Table speed on a surface grinder is set by a rotary valve with a vertical spindle, and this lever lets the operator turn the valve's knob through 90 degrees. It fits a radial M8 hole that opens 26 mm from the spindle's axis and is threaded for 16 mm, with its centre 38 mm above a flat scale plate; the hand takes hold about 110 mm from the axis and may push with 50 N. Hands and lever are often wet with coolant, and 300 are needed each year.

A hand at 112 mm from the axis needs only a slim rod, so the lever is one piece turned from C45 bar and chromed against coolant.

Its M8 end has 14 mm of thread, of which 12 mm sits in the knob. The highest bending is there: 50 N x 86 mm = 4.3 N m on the 6.5 mm thread core gives about 160 MPa, under half the yield strength of C45.

The stem stays at 8 mm as far as 85 mm from the axis. From 87 to 138 mm it becomes a grip that widens from 12 to 16 mm towards the end, so a wet hand is held back from slipping off. At its thickest the grip is still 30 mm above the scale plate, which leaves room for fingers underneath. The end is bevelled by 2 mm.

CAD program (CadQuery, mm):

```python
"""Speed lever. Its z runs outward along the lever, which lies level in use, from the spindle's axis at z = 0."""

import cadquery as cq

# A half section of (radius, z), revolved about z.
piece = (
    cq.Workplane("XZ")
    .polyline([(0, 14), (3.4, 14), (4, 14.6), (4, 85), (6, 87), (8, 138), (6, 140), (0, 140)])
    .close()
    .revolve(360, (0, 0, 0), (0, 1, 0))
)

result = piece
```
